Core of a micro servo's case: gears run above it, electrics sit below. Datum: lower seam z = 0, case centre x = y = 0, mm.
- Motor, from below: 10 across, 8 over its flats (facing ±x), axis x = -6.3, front face z = 9.3, with a 4 mm boss.
- Potentiometer, from below: 9 across, axis x = 5.4, top z = 9.2, shaft 1.4, peg 1.2 at y = -3.2.
- Fixed gear pin: 1.2, x = -0.6, lower end z = 8.8. Its gear rests at z = 10.5; the wheel is 9.5 across, 0.7 thick and swells 2%.
- A gear on the potentiometer's shaft rests at z = 11.45. The shaft pushes sideways with 18 N, the gear down with 45 N.
- Board: 11.3 x 9.6 x 0.8, centre x = 4.65, underside z = 0, both +x corners bevelled by 2.2.
- Top cover: seam z = 10.3, inside 20.8 x 9.8, less a boss of 1.3 radius round each screw.
- Bottom cover: outside 22.8 x 12.2, two tongues 11 x 0.45 x 0.6 at x = 2, inner faces y = ±4.9.
- Four 1 mm screws at (±10.05, ±4.75).
- 500,000 a year, damp hull.

Almost everything here is a locating hole or pocket, so I mould it in ABS and let the tool hold the positions. A 1.0 mm deck closes the top, and both pockets open downward with half a degree of draft.

The motor's front 3 mm sit in a straight seat 0.04 under size, and the flats stop it turning. The potentiometer's seat is loose at 9.1, because its shaft centres it in a 1.44 bore and a 1.18 hole grips the peg. The gear pin presses into 1.19.

The shaft's boss rises to z = 11.45, which makes the bore 2.15 long for the 18 N. The swollen wheel passes so close that only 0.3 mm of boss would remain on that side, so the boss is left open there. The lip that locates the top cover is broken beside the wheel for the same reason.

The screw holes narrow to 1.05 over their last 2.8 mm and steer the long screws into the top cover.

CAD program (CadQuery, mm):

```python
"""Middle case. z = 0 is the lower seam. The deck is on top; motor and potentiometer go in from below."""

import math
import cadquery as cq

LENGTH, WIDTH, CORNER_R, EDGE_R = 22.8, 12.2, 0.5, 0.2
WALL, SIDE_WALL, DRAFT = 1.0, 1.2, 0.5
LOW_SEAM = 5.2
HIGH_SEAM = 15.5
EAR_PITCH = 28
EAR_TO_OUTPUT = 8.6
SCREW_INSET, SCREW_BOSS_R = 1.35, 1.3
GUIDE_D, GUIDE_L = 1.05, 2.8  # the middle case's holes narrow to guide the screws into their pilots
LIP_T, LIP_H, LIP_PLAY, LIP_GAP = 0.6, 0.7, 0.05, 6.6  # the deck's lip locates the top cover, and is broken at the first wheel
TONGUE_X, TONGUE_L, TONGUE_T, TONGUE_H = 2, 11, 0.45, 0.6  # two tongues locate the bottom cover
LEAD_IN, INSIDE_R, PLAY = 0.15, 0.3, 0.15
STAGES = [
    (0.3, 7, 31, 0.7, 20, 5.7),
    (0.25, 9, 40, 1.0, 25, 6),
    (0.35, 8, 26, 2.0, 25, 6),
    (0.4, 7, 22, 4.4, 20, 6),
]
TOOTH_FORMS = [
    ((0.5, 2.91, 1.64), (-0.85, 9.5, 8.22)),  # the first gear's wheel and pinion are moulded small: the nylon swells into both meshes
    ((0.35, 2.87, 1.83), (-0.93, 10.06, 9.02)),
    ((0.55, 3.77, 2.32), (-0.4, 9.6, 8.15)),
    ((0.45, 3.87, 2.2), (0.11, 9.7, 8.04)),
]
SWELL = 0.02  # of the first gear's nylon, soaked
CENTRES = [centres for *_, centres in STAGES]
OUTPUT_X = EAR_PITCH / 2 - EAR_TO_OUTPUT
PIN_X = OUTPUT_X - CENTRES[3]
MOTOR_X = PIN_X - CENTRES[0]
DECK_GAP, WHEEL_GAP = 0.2, 0.25  # under the first wheel, and between two wheels
WHEEL_Z = [HIGH_SEAM + DECK_GAP + sum(stage[3] + WHEEL_GAP for stage in STAGES[:k]) for k in range(4)]  # undersides of the four wheels
POT_SHAFT_D = 1.4
RUNNING_PLAY = 0.04
PIN_Z = 14
PIN_SEAT = 1.19
PIN_BOSS_D = 2.6
SHAFT_BORE, SHAFT_BOSS_D, SHAFT_BOSS_GAP = POT_SHAFT_D + RUNNING_PLAY, 3.4, 1  # the output's lower bearing, in the deck
MOTOR_D = 10
MOTOR_FLATS = 8
DECK_UNDER = HIGH_SEAM - WALL
WEB_T = 1.3  # between the two pockets
MOTOR_HOLE = 4.2  # in the deck, clear of the boss
SEAT_DEEP, SEAT_WALL, MOTOR_GRIP = 3, 1, 0.04  # the can is a push fit, keyed by its flats
POT_D = 9
POT_SEAT_D = 9.1
POT_PEG_Y = -3.2
PEG_HOLE = 1.18
BOARD_T = 0.8
RIB_X, RIB_T, RIB_Y = (1.2, 7.7), 0.7, 4.3  # ribs that trap the board
SCREW_X, SCREW_Y = LENGTH / 2 - SCREW_INSET, WIDTH / 2 - SCREW_INSET
SCREWS = [(i * SCREW_X, j * SCREW_Y) for i in (-1, 1) for j in (-1, 1)]


def rim(body, d, z):
    """The round edges of diameter d at height z."""
    return body.edges("%CIRCLE").filter(lambda e: abs(2 * e.radius() - d) < 0.01 and abs(e.Center().z - z) < 1e-3)


def tip_diameter(stage, pinion):
    return TOOTH_FORMS[stage][0 if pinion else 1][1]


def room_outline(inset=0):
    """The inside of a shell, round its four screw bosses."""
    return (
        cq.Sketch()
        .rect(LENGTH - 2 * (WALL + inset), WIDTH - 2 * (SIDE_WALL + inset))
        .push(SCREWS)
        .circle(SCREW_BOSS_R + inset, mode="s")
        .clean()
        .reset()
        .vertices()
        .fillet(INSIDE_R)
        .reset()
    )


def motor_outline(play=0):
    return cq.Sketch().circle(MOTOR_D / 2 + play).rect(MOTOR_FLATS + 2 * play, 2 * MOTOR_D, mode="i")


def cylinder(d, height, x, y, z):
    return cq.Workplane(origin=(x, y, z)).circle(d / 2).extrude(height)


deck, under = HIGH_SEAM - LOW_SEAM, DECK_UNDER - LOW_SEAM
lean = math.tan(math.radians(DRAFT))
seat, web_x = under - SEAT_DEEP, MOTOR_X + MOTOR_FLATS / 2

case = (
    cq.Workplane()
    .placeSketch(cq.Sketch().rect(LENGTH, WIDTH).vertices().fillet(CORNER_R).reset())
    .extrude(deck, taper=DRAFT)
)
top = cq.Workplane(origin=(0, 0, deck))
lip = (
    top.placeSketch(room_outline(LIP_PLAY))
    .extrude(LIP_H)
    .cut(top.placeSketch(room_outline(LIP_PLAY + LIP_T)).extrude(LIP_H))
    .cut(cq.Workplane(origin=(PIN_X, 0, deck)).rect(LIP_GAP, WIDTH).extrude(LIP_H))
)
case = case.union(lip).faces(">Z").edges().chamfer(LEAD_IN)

# Two pockets with a web between them
board_pocket = (
    room_outline()
    .push([(web_x + WEB_T - under * lean + LENGTH / 2, 0)])
    .rect(LENGTH, WIDTH, mode="i")
    .reset()
)
case = case.cut(cq.Workplane().placeSketch(board_pocket).extrude(under, taper=DRAFT))
corner_l = MOTOR_FLATS / 2 - EDGE_R
corners = (
    cq.Workplane(origin=(MOTOR_X + corner_l / 2, 0, 0))
    .rect(corner_l, WIDTH - 2 * SIDE_WALL)
    .extrude(under, taper=DRAFT)
)
case = case.cut(corners)
case = case.cut(
    cq.Workplane(origin=(MOTOR_X, 0, 0)).placeSketch(motor_outline(under * lean)).extrude(seat, taper=DRAFT)
)
case = case.cut(
    cq.Workplane(origin=(MOTOR_X, 0, seat)).placeSketch(motor_outline(-MOTOR_GRIP / 2)).extrude(SEAT_DEEP)
)

# Potentiometer seat and the ribs over the board
ring = (
    cylinder(POT_D + 2 * SEAT_WALL, SEAT_DEEP, OUTPUT_X, 0, seat)
    .union(cq.Workplane(origin=(OUTPUT_X - POT_D / 3 + POT_D / 2, 0, seat)).rect(POT_D, WIDTH).extrude(SEAT_DEEP))
    .intersect(cq.Workplane(origin=(0, 0, seat)).rect(LENGTH - WALL, WIDTH - WALL).extrude(SEAT_DEEP))
)
board_ribs = (
    cq.Workplane()
    .pushPoints([(x, side * (RIB_Y + WALL / 2)) for x in RIB_X for side in (-1, 1)])
    .rect(RIB_T, WALL)
    .extrude(under - BOARD_T - PLAY, taper=DRAFT)
    .rotate((0, 0, 0), (1, 0, 0), 180)
    .translate((0, 0, under))
)
case = (
    case.union(ring)
    .union(board_ribs)
    .union(cylinder(PIN_BOSS_D, WHEEL_Z[0] - PIN_Z + WALL, PIN_X, 0, PIN_Z - WALL - LOW_SEAM))
    .cut(cylinder(POT_SEAT_D, SEAT_DEEP, OUTPUT_X, 0, seat))
)
case = rim(case, POT_SEAT_D, seat).chamfer(LEAD_IN)

# The boss bears the output's side load, and a push on the horn through the second gear; it is open toward the first wheel
boss_h = WHEEL_Z[1] - HIGH_SEAM
boss = (
    cylinder(SHAFT_BOSS_D, boss_h, OUTPUT_X, 0, deck)
    .cut(
        cq.Workplane(origin=(OUTPUT_X - SHAFT_BOSS_D / 2, 0, deck))
        .rect(SHAFT_BOSS_D, SHAFT_BOSS_GAP)
        .extrude(boss_h)
    )
    .cut(cylinder(tip_diameter(0, False) * (1 + SWELL) + 2 * PLAY, boss_h, PIN_X, 0, deck))
)
case = case.union(boss)

# Holes in the deck, screw holes and the rebates for the bottom cover's tongues
for x, y, d in ((MOTOR_X, 0, MOTOR_HOLE), (OUTPUT_X, 0, SHAFT_BORE), (OUTPUT_X, POT_PEG_Y, PEG_HOLE)):
    case = case.cut(cylinder(d, WHEEL_Z[1] - DECK_UNDER, x, y, under))
    case = rim(case, d, under).chamfer(LEAD_IN)
case = case.cut(cylinder(PIN_SEAT, WHEEL_Z[0] - PIN_Z, PIN_X, 0, PIN_Z - LOW_SEAM))
case = rim(case, PIN_SEAT, WHEEL_Z[0] - LOW_SEAM).chamfer(LEAD_IN)
guide_z = deck - GUIDE_L
case = case.cut(cq.Workplane(origin=(0, 0, guide_z)).pushPoints(SCREWS).circle(GUIDE_D / 2).extrude(GUIDE_L))
case = case.cut(
    cq.Workplane().pushPoints(SCREWS).circle(GUIDE_D / 2 + guide_z * lean).extrude(guide_z, taper=DRAFT)
)
case = case.cut(
    cq.Workplane()
    .pushPoints([(TONGUE_X, side * (WIDTH / 2 - SIDE_WALL)) for side in (-1, 1)])
    .rect(TONGUE_L + PLAY, 2 * (TONGUE_T + LIP_PLAY))
    .extrude(TONGUE_H + PLAY)
)

result = case
```
